A toy crab's claws swing on two-part hinges built into brick plates. This is the half with the socket. It serves as the fixed half on one side of the crab and as the moving half on the other.

Datum: hinge axis and underside.
- The body is a plate of 1 x 2 studs, 3.2 high on an 8 mm pitch. The axis stands on one corner of its cell. Studs are 4.83 x 1.7, and it must grip one stud from below at its far end.
- The mating half has a knuckle of 2.5 radius in the upper 1.6 mm. Its pin reaches down to the underside: shank 3.26, with a bead of 3.5 centred 0.4 up.
- Swing is 110° from straight, where the end faces meet.

The pin must snap in by hand, stay in, and turn with enough friction to hold a 1 g claw while the crab walks. Quantity: 200,000 a year.

The socket has to open for a 3.5 mm bead and then squeeze a 3.26 mm shank, so it must be elastic. I make the lower knuckle a ring of 2.5 mm radius with a 3.2 mm hole, and slit it 1.0 mm wide on the side away from the plate. It springs open for the bead and closes on the shank with 0.06 mm of squeeze. That should give about 2 N mm of friction.

Below the hole a seat, 3.7 mm wide and 0.55 deep, receives the bead and keeps the pin in. The hole's top edge is countersunk to guide it.

The ring fills the lower 1.6 mm. Above it the plate's corner is cut back to 2.65 mm radius, so the other knuckle turns 0.15 clear. A fill in the pocket's corner backs the ring.

ABS grips studs well. Mould core and cavity form every feature between them, without slides.

The part in FreeCAD (millimetres):

```python
"""Hinge base. Plate 1 x 2 with the lower knuckle, a slit ring, on its corner; the hinge's axis is z."""

import math

import FreeCAD as App
import Part
from FreeCAD import Vector

PITCH = 8.0
PLAY = 0.1  # every brick stands this far inside its cell
BRICK_W = PITCH - 2 * PLAY
DRAFT = 0.5
CLUTCH = 0.03  # a stud is so much wider than the pocket that grips it along four lines: about 9 N; tools for bricks hold 0.01
STUD_D, STUD_H = 4.8 + CLUTCH, 1.7  # standard brick stud
PLATE_H, PLATE_TOP, PLATE_WALL, PLATE_PIN_D = 3.2, 1.1, 1.5, 3.2
EDGE_R = 0.15
KNUCKLE_R, KNUCKLE_GAP, KNUCKLE_WALL = 2.5, 0.15, 0.7
HINGE_HOLE_D = 3.2
HINGE_SLIT_W = 1.0
HINGE_SEAT_D = 3.7
HINGE_SEAT_H = 0.55


def rounded_rectangle(length, width, radius, z):
    x, y = length / 2 - radius, width / 2 - radius
    centres = [Vector(x, y, z), Vector(-x, y, z), Vector(-x, -y, z), Vector(x, -y, z)]
    arcs = [
        Part.makeCircle(radius, centre, Vector(0, 0, 1), 90 * i, 90 * (i + 1))
        for i, centre in enumerate(centres)
    ]
    edges = []
    for i, arc in enumerate(arcs):
        edges.append(Part.makeLine(arcs[i - 1].Vertexes[-1].Point, arc.Vertexes[0].Point))
        edges.append(arc)
    return Part.Wire(edges)


def stud():
    knob = Part.makeCylinder(STUD_D / 2, STUD_H)
    return knob.makeFillet(EDGE_R, [e for e in knob.Edges if e.CenterOfMass.z > STUD_H - 0.001])


def plate(count):
    """Plate 1 x count, centred, standing on z = 0."""
    length, depth = count * PITCH - 2 * PLAY, PLATE_H - PLATE_TOP
    inset = PLATE_H * math.tan(math.radians(DRAFT))
    brick = Part.makeLoft(
        [
            rounded_rectangle(length, BRICK_W, 2 * EDGE_R, 0),
            rounded_rectangle(length - 2 * inset, BRICK_W - 2 * inset, 2 * EDGE_R - inset, PLATE_H),
        ],
        True,
        True,
    )
    brick = brick.makeFillet(EDGE_R, [e for e in brick.Edges if e.CenterOfMass.z > PLATE_H - 0.001])
    pocket_l, pocket_w = length - 2 * PLATE_WALL, BRICK_W - 2 * PLATE_WALL
    brick = brick.cut(Part.makeBox(pocket_l, pocket_w, depth, Vector(-pocket_l / 2, -pocket_w / 2, 0)))

    added = []
    for i in range(count - 1):
        pin = Part.makeCylinder(PLATE_PIN_D / 2, depth)
        pin = pin.makeChamfer(EDGE_R, [e for e in pin.Edges if e.CenterOfMass.z < 0.001])
        added.append(pin.translated(Vector((i - (count - 2) / 2) * PITCH, 0, 0)))
    for i in range(count):
        added.append(stud().translated(Vector((i - (count - 1) / 2) * PITCH, 0, PLATE_H)))
    return brick.multiFuse(added).removeSplitter()


half = plate(2).translated(Vector(PITCH, PITCH / 2, 0))
web = Part.makeCylinder(KNUCKLE_R + KNUCKLE_WALL, PLATE_H - PLATE_TOP).common(
    Part.makeBox(PITCH, PITCH, PLATE_H - PLATE_TOP, Vector(PLATE_WALL, PLATE_WALL, 0))
)
half = half.fuse(web).removeSplitter()
half = half.fuse(Part.makeCylinder(KNUCKLE_R, PLATE_H / 2)).removeSplitter()

half = half.cut(Part.makeCylinder(KNUCKLE_R + KNUCKLE_GAP, PLATE_H / 2, Vector(0, 0, PLATE_H / 2)))
half = half.cut(Part.makeCylinder(HINGE_HOLE_D / 2, PLATE_H / 2))
half = half.cut(
    Part.makeCone(HINGE_HOLE_D / 2, HINGE_HOLE_D / 2 + EDGE_R, EDGE_R, Vector(0, 0, PLATE_H / 2 - EDGE_R))
)
half = half.cut(Part.makeCylinder(HINGE_SEAT_D / 2, HINGE_SEAT_H))
slit = Part.makeBox(KNUCKLE_R, HINGE_SLIT_W, PLATE_H, Vector(KNUCKLE_R / 2, -HINGE_SLIT_W / 2, -PLATE_H / 2))
half = half.cut(slit.rotated(Vector(0, 0, 0), Vector(0, 0, 1), 225))

result = half.removeSplitter()
Part.show(result)
```
